Design the pinion that drives a servo's output gear. It turns on a fixed, hardened 2 mm pin and is itself driven by a wheel fixed round its upper end. Heights are measured from that wheel's underside.

- Output gear: 33 teeth, module 0.5, 20 degrees, profile shift +0.1. Its teeth lie from 0.35 to 5.55 mm below the datum. Centre distance 11.25 mm, ratio 3 : 1.
- Driving wheel: 1.8 mm thick, bringing 0.71 N m at stall.
- Thrust faces: 5.55 mm below the datum and 2.05 mm above it. The wheel must not rub on the upper one.
- Speed about 194 rpm, greased, in both directions.
- Play on the pin shows at the output, so keep it small.
- The pinion goes in last, from above, into the standing output gear.
- Quantity: 200,000 a year.

The ratio fixes 11 teeth. So few undercut unless the profile shift exceeds (17 - 11) / 17 = 0.35. The centre distance is 0.25 mm over standard, which takes a total shift of 0.54. The output gear has 0.1, so 0.44 is left for the pinion, and it clears the limit.

About 0.71 / 0.00275 = 260 N of tooth force on small, often loaded teeth calls for case-hardened steel. The teeth are hobbed on a turned blank. Between the 4.69 mm root circle and the 2.01 mm bore there is 1.34 mm of metal.

The teeth run on upward as a stub, turned down to 5.8 mm, for a matching hole in the wheel. They carry the torque, so no heavy press closes the bore. The stub is 1.95 mm long and stands 0.15 mm out of the wheel as the thrust face.

A chamfer on the lower tips guides the pinion into mesh from above.

The model, in build123d:

```python
"""Third pinion."""

import math
from collections import namedtuple
from build123d import *

LEAD_IN = 0.3  # chamfer on the lower tips
Gear = namedtuple("Gear", "module teeth shift backlash topping", defaults=[0])  # topping: modules turned off the tips, for a wider land
PRESSURE_ANGLE = 20
THIRD_PINION = Gear(0.5, 11, 0.44, 0.012, 0.05)


def tip_d(gear):
    return gear.module * (gear.teeth + 2 * (1 + gear.shift - gear.topping))


def root_d(gear):
    return gear.module * (gear.teeth - 2 * (1.25 - gear.shift))


THIRD_BORE = 2.01
BORE_MOUTH, BORE_MOUTH_ANGLE = 2.35, 60  # leads the pin into a gear
END_PLAY = 0.05
EDGE = 0.15  # broken edge of the small turned pieces
THIRD_FACE = 1.8
THIRD_PINION_FACE = 5.5
THIRD_STUB = 5.8
THRUST_COLLAR = 0.1  # together with END_PLAY, the 0.15 by which the stub stands out of its wheel, as a thrust face
THIRD_STUB_L = THIRD_FACE + THRUST_COLLAR + END_PLAY
FLIP = Rot(180, 0, 0)


def level(z):
    return Plane.XY.offset(z)


def gear_outline(gear, tight=0):
    """Involute teeth, the first one on +X; for a hole that is pressed on them, teeth and root circle are smaller by `tight`."""
    module, teeth, shift, backlash, _ = gear
    angle, pitch_r = math.radians(PRESSURE_ANGLE), module * teeth / 2
    base_r, tip_r, root_r = pitch_r * math.cos(angle), tip_d(gear) / 2, (root_d(gear) - tight) / 2
    foot_r = max(base_r, root_r)
    thickness = module * (math.pi / 2 + 2 * shift * math.tan(angle)) - backlash - tight

    def flank(radius, side, tooth):
        roll = math.acos(base_r / max(radius, base_r))
        half = thickness / (2 * pitch_r) + (math.tan(angle) - angle) - (math.tan(roll) - roll)
        return Vector(radius, 0).rotate(Axis.Z, 360 * tooth / teeth + side * math.degrees(half))

    arcs = 2 if root_r < base_r else 1  # a flank that starts on the base circle bends sharply there
    radii, edges = [foot_r + (tip_r - foot_r) * (k / (2 * arcs)) ** arcs for k in range(2 * arcs + 1)], []
    for tooth in range(teeth):
        for side in (-1, 1):
            edges += [Edge.make_three_point_arc(*(flank(r, side, tooth) for r in radii[2 * k:2 * k + 3])) for k in range(arcs)]
            if root_r < foot_r:
                edges.append(Edge.make_line(flank(root_r, side, tooth), flank(foot_r, side, tooth)))
        crest, gap = (Vector(r, 0).rotate(Axis.Z, 360 * (tooth + k) / teeth) for r, k in ((tip_r, 0), (root_r, 0.5)))
        edges.append(Edge.make_three_point_arc(flank(tip_r, -1, tooth), crest, flank(tip_r, 1, tooth)))
        edges.append(Edge.make_three_point_arc(flank(root_r, 1, tooth), gap, flank(root_r, -1, tooth + 1)))
    return Face(Wire(edges))


gear = THIRD_PINION
face = THIRD_PINION_FACE
stub_d = THIRD_STUB
stub_l = THIRD_STUB_L
bore = THIRD_BORE

free_r = tip_d(gear) / 2 - LEAD_IN
with BuildPart() as part:
    with BuildSketch(Plane.XZ):  # the blank; the chamfer at its free end leads the teeth into mesh
        Polygon((0, -face), (free_r, -face), (free_r + face, 0), (stub_d / 2, 0), (stub_d / 2, stub_l - EDGE), (stub_d / 2 - EDGE, stub_l), (0, stub_l), align=None)
    revolve(axis=Axis.Z)
    extrude(level(-face) * gear_outline(gear), face + stub_l, dir=(0, 0, 1), mode=Mode.INTERSECT)
    with Locations(Pos(0, 0, stub_l), Pos(0, 0, -face) * FLIP):
        CounterSinkHole(bore / 2, BORE_MOUTH / 2, counter_sink_angle=BORE_MOUTH_ANGLE)

result = part.part
```
